This part joins a relay's clear cover to its phenolic plug, and passes on the pull, up to 65 N, when someone draws the relay out by its cover. Heights count from the cover's rim. The cover is 32.6 mm square inside at the rim, with walls leaning in by 0.75°; M2 screws enter through two opposite walls at 5.8 mm and reach 1.8 mm past the inner face. The plug's flange lies 2 mm below the rim, and from it rises a round spigot 27.4 mm in diameter and 3 mm high, with four flats cut 0.5 mm into its root and sloping outward at 25°. Eight live wires rise inside the spigot, within 9.4 mm of the axis, and want about 4 mm of air to metal. Make 100,000 a year for a dry cabinet.

A ductile sheet can both grip the plug and hold the screws, so this is 0.8 mm DC01 steel from a progressive die, zinc-plated. The plate is 32.3 mm square and clears the cover by 0.15 mm a side.

A collar is drawn 2 mm downward around the 27.4 mm hole, with its wall thinned to 0.4 mm. After fitting, it is pressed into the spigot's four flats. The hole leaves 4.3 mm of air to wires that rise straight.

Two ears, 15 mm wide, are bent up by 90.75° to lie along the cover's leaning walls. Plain sheet would give an M2 thread only two turns, so each hole has a collar drawn 0.7 mm inward; 1.5 mm of thread gives nearly four. Notches 1 mm wide beside the ears free the bends, and the drawn collar stays 0.85 mm clear of the bends.

The part in build123d (millimetres):

```python
"""Base plate."""

from build123d import *

SIDES = (-1, 1)
SPIGOT_H = 3
BASE_W, BASE_T, BASE_R, COLLAR_H = 32.3, 0.8, 0.4, 2
COLLAR_D = 27.4  # one thickness clear of the ears' bends
CRIMP_DEPTH, CRIMP_ANGLE = 0.5, 25
EAR_W, EAR_H, EAR_HOLE, EAR_THREAD, EAR_COLLAR = 15, 7.2, 4.6, 2, 0.7
EAR_SHOULDER, EAR_TOP = 2.6, 5.8
COVER_DRAFT = 0.75
EAR_ANGLE = 90 + COVER_DRAFT  # the ears lean in with the cover's walls


def symmetric(half):
    """An outline from its right half; a corner is x, y and perhaps a radius."""
    return half + [(-x, *rest) for x, *rest in reversed(half)]


EAR = symmetric([(EAR_W / 2, 0), (EAR_W / 2, EAR_SHOULDER, 1), (EAR_TOP / 2, EAR_H, 1.5)])
BASE_END = symmetric([(BASE_W / 2 - BASE_T - BASE_R, EAR_W / 2), (BASE_W / 2 - 2 * BASE_T, EAR_W / 2, 0.3),
                      (BASE_W / 2 - 2 * BASE_T, EAR_W / 2 + 1, 0.4), (BASE_W / 2, EAR_W / 2 + 1, 0.4),
                      (BASE_W / 2, BASE_W / 2, 2)])


def outline(corners, holes=()):
    """A face from corners, with holes (y, diameter) on its middle line."""
    with BuildSketch() as face:
        with BuildLine():
            Polyline([corner[:2] for corner in corners], close=True)
        make_face()
        for x, y, *radius in corners:
            if radius:
                fillet(face.vertices().sort_by_distance((x, y, 0))[0], *radius)
        for y, d in holes:
            with Locations((0, y)):
                Circle(d / 2, mode=Mode.SUBTRACT)
    return face.sketch


def flange(corners, t, radius, angle=90, holes=()):
    """A bend and its leg, rising from the edge y = 0 of a sheet that lies on z = 0."""
    left, right = sorted((corners[0][0], corners[-1][0]))
    centre = Axis((0, 0, t + radius), (1, 0, 0))
    with BuildPart() as leg:
        with BuildSketch(Plane.XZ), Locations((left, 0)):
            Rectangle(right - left, t, align=Align.MIN)
        revolve(axis=centre, revolution_arc=angle)
        extrude(outline(corners, holes).rotate(centre, angle), t)
    return leg.part


def level(z):
    return Plane.XY.offset(z)


def spigot(diameter, height, flats=True):
    """Four flats undercut its root, and the base plate's collar is pressed into them"""
    with BuildPart() as form:
        with BuildSketch():
            Circle(diameter / 2)
        extrude(amount=height)
        if flats:
            with BuildSketch():
                Rectangle(diameter - 2 * CRIMP_DEPTH, diameter - 2 * CRIMP_DEPTH, rotation=45)
            extrude(amount=height, taper=-CRIMP_ANGLE, mode=Mode.INTERSECT)
    return form.part


def base_ear():
    """An ear with its collar, tapped M2."""
    with BuildPart() as collar:
        with BuildSketch(level(BASE_T)), Locations((0, EAR_HOLE)):
            Circle((EAR_THREAD + BASE_T) / 2)
            Circle(EAR_THREAD / 2, mode=Mode.SUBTRACT)
        extrude(amount=EAR_COLLAR)
    with BuildPart() as ear:
        add(flange(EAR, BASE_T, BASE_R, EAR_ANGLE, [(EAR_HOLE, EAR_THREAD)]))
        add(collar.part.rotate(Axis((0, 0, BASE_T + BASE_R), (1, 0, 0)), EAR_ANGLE))
    return ear.part


crimped = True

with BuildPart() as base:
    extrude(outline(BASE_END + [(-x, -y, *radius) for x, y, *radius in BASE_END]), BASE_T)
    with Locations([Location((s * BASE_END[0][0], 0, 0), -s * 90) for s in SIDES]):
        add(base_ear())
    with Locations((0, 0, -COLLAR_H)):
        add(spigot(COLLAR_D + BASE_T, COLLAR_H, crimped))
        add(spigot(COLLAR_D, SPIGOT_H, crimped), mode=Mode.SUBTRACT)

result = base.part
```
